- Spreads and calms the air that rises to a flat-wick flame, carries the flame hood, and gives the glass chimney its seat.
- Datum: the top of the ledge that it lies on, at the lamp's axis; x along the wick's width.
- Ledge: flat from 45 to 50 mm across. Twelve spring fingers rise round it and narrow to 48.4 mm across, about 7 mm up. The part must stay in when the chimney is lifted off, yet come out with a firm pull.
- Wick tube: 21.7 x 3.1 mm outside, through the centre. It must keep the part from turning.
- Flame hood: 39 mm outside, 0.35 mm wall, standing on top. It has two 5 mm wide tabs on the x axis and two of 3.5 mm across it, to be folded underneath.
- Chimney foot: a glass ring 46.4 mm inside and 49.4 mm outside, 130 g.
- All the air must enter inside the hood.
- Hot, dry air. 100,000 a year.

Everything asked here can be done by a flat disc: 0.4 mm DC01 steel, pierced and blanked in one stroke, tumbled and brass-plated.

Its diameter is 49.6 mm. That carries the full width of the nominal chimney foot, and it is 0.6 mm a side larger than the fingers' waist. The disc therefore snaps in under them and needs no fastener.

The central slot, 22.2 x 3.6 mm, leaves 0.25 mm round the wick tube. It slides on easily and still cannot turn.

The air holes are 2.5 mm across at a 3.8 mm pitch. The 1.3 mm webs are three sheet thicknesses wide, which keeps punches and strip sound. The holes' centres stay within 16.5 mm of the axis, so every hole opens inside the hood.

Four narrow slots take the hood's tabs. They are 5.3 mm long on the x axis and 3.8 mm across it, so the wide tabs fit one way only.

CAD program (CadQuery, mm):

```python
"""Air plate."""

from math import hypot, sqrt
import cadquery as cq

HEAVY = 0.4
LIGHT = 0.35
TAB_HOLE_L, TAB_HOLE_IN, TAB_PLAY = 0.9, 0.3, 0.3  # holes for the tabs of a round rim
WICK_W = 20
WICK_T = 2
BORE_W, BORE_T = WICK_W + 1, WICK_T + 0.4
TUBE_W = BORE_W + 2 * LIGHT
TUBE_T = BORE_T + 2 * LIGHT
TUBE_BEND = 0.4
PLATE_HOLE = (TUBE_W + 0.5, TUBE_T + 0.5)
FOOT_R = 24.7
AIR_PLATE_R, AIR_HOLE_D, AIR_HOLE_PITCH, AIR_FIELD_R = FOOT_R + 0.1, 2.5, 3.8, 16.5
DOME_R = 19.5
DOME_TABS = (5, 3.5)


def tab_holes(r, widths):
    """Cutters for the slots that take the flame hood's tabs; r is the hood's outside radius."""
    at = r - TAB_HOLE_IN
    side, end = widths
    return (
        cq.Workplane("XY")
        .pushPoints([(at, 0), (-at, 0)])
        .rect(TAB_HOLE_L, side + TAB_PLAY)
        .extrude(HEAVY)
        .pushPoints([(0, at), (0, -at)])
        .rect(end + TAB_PLAY, TAB_HOLE_L)
        .extrude(HEAVY)
    )


def air_holes():
    # columns in a hexagonal field, every other one half a pitch higher
    spots = [
        (column * AIR_HOLE_PITCH * sqrt(3) / 2,
         (row + (0.25 if column % 2 else -0.25)) * AIR_HOLE_PITCH)
        for column in range(-6, 7)
        for row in range(-6, 7)
    ]
    return [(x, y) for x, y in spots if hypot(x, y) < AIR_FIELD_R
            and (abs(y) > TUBE_T / 2 + AIR_HOLE_D or abs(x) > TUBE_W / 2 + AIR_HOLE_D)]


tube_hole = (
    cq.Workplane("XY")
    .rect(*PLATE_HOLE)
    .extrude(HEAVY)
    .edges("|Z")
    .fillet(TUBE_BEND + LIGHT)
)

result = (
    cq.Workplane("XY")
    .circle(AIR_PLATE_R)
    .extrude(HEAVY)
    .cut(tube_hole)
    .cut(cq.Workplane("XY").pushPoints(air_holes()).circle(AIR_HOLE_D / 2).extrude(HEAVY))
    .cut(tab_holes(DOME_R, DOME_TABS))
)
```
